- Folding support for a liquid bag that hangs by an eye beside a benchtop instrument. Shut, it lies flush in the case's top corner; swung out 90°, it stands level.
- Sizes count from the pivot, a 4 mm pin at the centre of the corner's 18 mm radius.
- The case's opening is 28.8 mm wide and ends 75 mm below the pivot.
- The pocket behind is 28.6 mm wide, with 18.5 mm radius around the pivot. Below, its back wall is 1 mm inboard of the pivot.
- A step in the pocket must end the swing. It lies 225° from outboard, counted upward, and reaches in to 16 mm radius.
- On each side a sprung 4.5 mm ball presses 9 mm outboard of the pivot: 24 N shut, 19.7 N open.
- The bag's load is 3 N. A gloved fingertip unfolds the hook.
- Ethanol wipes; 200 a year.

The load of 3 N is small; staying open under it is the real task. Each side has a 45° dimple for the open position. Without friction the balls hold 2 x 19.7 x 9 / 53 = 6.7 N at the eye. The shut dimples have 20° flanks, so about 2 x 24 x tan 20° x 9 / 66 = 2.4 N at the tip, plus friction, starts the swing.

The outside is a 28 mm wide strip that wraps over the corner at 18 mm radius and fills the opening with 0.4 mm a side. Its heel, at 135°, meets the step after 90°.

The strip is 5 mm thick but thins to a 1.5 mm lip over its last 5 mm, where a fingertip gets behind it. An 8 mm wide barb hides behind the strip. Open, it hangs below, and a 2 mm nib keeps the eye in its hollow.

Milled 6061-T6 gives accurate dimples. Powder coat finishes the outside.

The model, in CadQuery:

```python
"""Hook."""

from math import cos, radians, sin, tan
import cadquery as cq


def polar(r, angle):
    return r * cos(radians(angle)), r * sin(radians(angle))


CORNER = 18
HOOK_W = 28
HOOK_L = 67
HOOK_T = 5
HOOK_SWING = 90
HOOK_HEEL = 135
HOOK_HUB = 12.5
BARB_X = -1
BARB_W = 8
NAIL_LIP = (1.5, 5)
DETENT_R = 9
DIMPLE_D = 4.2
SHUT_FLANK, OPEN_FLANK = 20, 45  # 4 N unfold the hook, 8 to 12 N on its barb fold it
DIMPLES = [(polar(DETENT_R, a), DIMPLE_D / 2 * tan(radians(flank))) for a, flank in ((0, SHUT_FLANK), (-HOOK_SWING, OPEN_FLANK))]

back, lip, tip = CORNER - HOOK_T, CORNER - NAIL_LIP[0], NAIL_LIP[1] - HOOK_L
hook = (
    cq.Workplane("XY")
    .moveTo(CORNER, 0)
    .threePointArc(polar(CORNER, HOOK_HEEL / 2), polar(CORNER, HOOK_HEEL))
    .lineTo(*polar(HOOK_HUB, HOOK_HEEL))
    .threePointArc(polar(HOOK_HUB, (HOOK_HEEL + 270) / 2), (0, -HOOK_HUB))
    .lineTo(back, -22)
    .lineTo(back, tip)
    .lineTo(lip, tip)
    .lineTo(lip, -HOOK_L)
    .lineTo(CORNER, -HOOK_L)
    .close()
    .extrude(HOOK_W / 2, both=True)
)
for corner, r in ((polar(HOOK_HUB, HOOK_HEEL), 3.3), ((0, -HOOK_HUB), 5), ((back, -22), 5), ((lip, tip), 3.3)):
    hook = hook.edges("|Z").edges(cq.selectors.NearestToPointSelector((*corner, 0))).fillet(r)

barb = (  # takes the bag's eye
    cq.Workplane("XY")
    .moveTo(BARB_X, tip)
    .lineTo(back, tip)
    .lineTo(back, tip + 9)
    .threePointArc((back - 5, tip + 4), (back - 8, tip + 13))  # the eye lies in this hollow, behind a nib
    .lineTo(back - 8, tip + 15)
    .lineTo(BARB_X, tip + 15)
    .close()
    .extrude(BARB_W / 2, both=True)
    .edges("|Z and <X")
    .fillet(1.5)
)
hook = hook.union(barb)
hook = hook.cut(cq.Workplane("XY").circle(2.05).extrude(HOOK_W, both=True))

for at, depth in DIMPLES:  # detents, shut and open
    for side in (1, -1):
        dimple = cq.Solid.makeCone(
            DIMPLE_D / 2, 0, depth, pnt=cq.Vector(*at, side * HOOK_W / 2), dir=cq.Vector(0, 0, -side)
        )
        hook = hook.cut(cq.Workplane(obj=dimple))

result = hook
```
